Design the link between the elbow drive and the forearm-roll drive of a robot arm, 100 a year, for outdoor use under a cover. Positions are from the elbow axis and the arm's mid-plane. The elbow drive, 85 mm across, ends 56.5 mm to the right with a 23 mm boss, six M4 threads on a 76 mm circle and, on that circle midway between two threads, a 3 mm dowel 36.9 mm behind the axis and 8.9 mm above it; a fixed ear stands beyond, at 66 mm. The roll drive points forward; its rear face is 62 mm ahead, centred 15 mm below the axis, with a 20 mm boss, six M3 threads on 55 mm and, on that circle midway between two threads, a 3 mm dowel straight to the left of its centre. A 5 mm cable passes forward 46.5 mm to the right and 14 mm below. The cover bears on the link 47 mm below the axis and takes two M4 screws there from below, 58 mm ahead and 13 mm either side. The loaded hand bends the joint with 37 N m in any direction.

Two faces at right angles must hold two drives true to each other, so this is one angle milled from solid 6061-T6, with no joint at the corner. Both legs are 8 mm thick. The side leg then ends 1.5 mm short of the fixed ear, and its M4 heads are sunk 4.2 mm so that they don't rub.

The front leg is 64 mm high and clears the elbow drive by 11.5 mm. That leaves room for a 6.5 mm radius in the corner, which a long cutter can reach. The cable's 12 mm hole lies beside the corner and makes the weakest section: (64 - 12) x 8² / 6 = 555 mm³, so 37 N m gives 67 MPa, about a quarter of yield. The cover's two M4 threads go into the lower edge of the front leg.

CAD program (CadQuery, mm):

```python
"""Forearm bracket."""

import math
import cadquery as cq

ELBOW_Z = 615
WRIST_Z = 600
DOWEL_PLAY = 0.1
CLEAR = {2.5: 2.9, 3: 3.4, 4: 4.5, 5: 5.5, 6: 6.6, 8: 9, 10: 11}
COUNTERBORE = {3: 6.5, 4: 8, 5: 10, 6: 11, 8: 15, 10: 18}

FOREARM_DROP = WRIST_Z - ELBOW_Z
FOREARM_PLATE_Y, FOREARM_PLATE_T, FOREARM_PLATE_HALF, FOREARM_EAR_X = -62, 8, 32, -64.5  # the forearm bracket
FOREARM_SCREWS = [(x, FOREARM_PLATE_Y + FOREARM_PLATE_T / 2) for x in (-13, 13)]  # from below
GROMMET_HOLE = 12

ELBOW_D = 85
ELBOW_CASE, WRIST_CASE = (76, 4, 6), (55, 3, 6)  # bolt circle, screw, count
ELBOW_BOSS, WRIST_BOSS = 23, 20  # the end cap's pilot
DOWEL = 3

CORNER_R = 6.5  # inside the angle brackets
FOREARM_CABLE = (-46.5, FOREARM_DROP + 1)

t, half, r = FOREARM_PLATE_T, FOREARM_PLATE_HALF, ELBOW_D / 2
ear, leg = FOREARM_EAR_X + t, FOREARM_PLATE_Y + t
low, high = FOREARM_DROP - half, FOREARM_DROP + half

# The angle
angle = (
    cq.Workplane("XY", origin=(0, 0, low))
    .polyline([
        (FOREARM_EAR_X, FOREARM_PLATE_Y), (half, FOREARM_PLATE_Y), (half, leg),
        (ear, leg), (ear, r), (FOREARM_EAR_X, r),
    ])
    .close()
    .extrude(r - low)
    .edges("|Z")
    .edges(cq.selectors.NearestToPointSelector((ear, leg, (low + r) / 2)))
    .fillet(CORNER_R)
)

# Its outline from the side: round about the elbow, square at the plate
neck = -math.sqrt(r * r - high * high)
side_profile = (
    cq.Workplane("YZ", origin=(FOREARM_EAR_X, 0, 0))
    .moveTo(FOREARM_PLATE_Y, low)
    .lineTo(-20, low)
    .lineTo(0, -r)
    .threePointArc((r, 0), (neck, high))
    .lineTo(FOREARM_PLATE_Y, high)
    .close()
    .extrude(100)
    .edges("|X")
    .edges(cq.selectors.NearestToPointSelector((FOREARM_EAR_X + 50, neck, high)))
    .fillet(9)
)

# Its outline from the front
front_profile = (
    cq.Workplane("XZ", origin=(0, FOREARM_PLATE_Y, 0))
    .polyline([(-70, low), (half, low), (half, high), (half - 15, high), (half - 15, 50), (-70, 50)])
    .close()
    .extrude(-110)
    .edges("|Y and >X")
    .fillet(14)
)

part = angle.intersect(side_profile).intersect(front_profile)

# The elbow's seat, drilled from outside the ear
elbow_seat = cq.Workplane(
    cq.Plane(origin=(FOREARM_EAR_X, 0, 0), xDir=(0, FOREARM_PLATE_Y, FOREARM_DROP), normal=(-1, 0, 0))
)
part = (
    part.copyWorkplane(elbow_seat)
    .polarArray(ELBOW_CASE[0] / 2, 30, 360, ELBOW_CASE[2])
    .cboreHole(CLEAR[4], COUNTERBORE[4] - 0.5, 4.2, t)
    .pushPoints([(0, 0)])
    .hole(ELBOW_BOSS, t)
    .pushPoints([(-ELBOW_CASE[0] / 2, 0)])
    .hole(DOWEL + DOWEL_PLAY, t)
)

# The wrist's seat, with a lead-in where the spigot enters, and the cable's way
part = (
    part.copyWorkplane(cq.Workplane("XZ", origin=(0, FOREARM_PLATE_Y, FOREARM_DROP)))
    .polarArray(WRIST_CASE[0] / 2, 30, 360, WRIST_CASE[2])
    .hole(CLEAR[WRIST_CASE[1]], t)
    .pushPoints([(0, 0)])
    .cskHole(WRIST_BOSS, WRIST_BOSS + 0.6, 90)
    .pushPoints([(WRIST_CASE[0] / 2, 0)])
    .hole(DOWEL + DOWEL_PLAY, t)
    .pushPoints([(FOREARM_CABLE[0], FOREARM_CABLE[1] - FOREARM_DROP)])
    .hole(GROMMET_HOLE, t + CORNER_R)
)

# Tapped holes in the plate's lower edge
result = (
    part.copyWorkplane(cq.Workplane("XY", origin=(0, 0, low)))
    .pushPoints(FOREARM_SCREWS)
    .circle(4 / 2)
    .cutBlind(9)
)
```
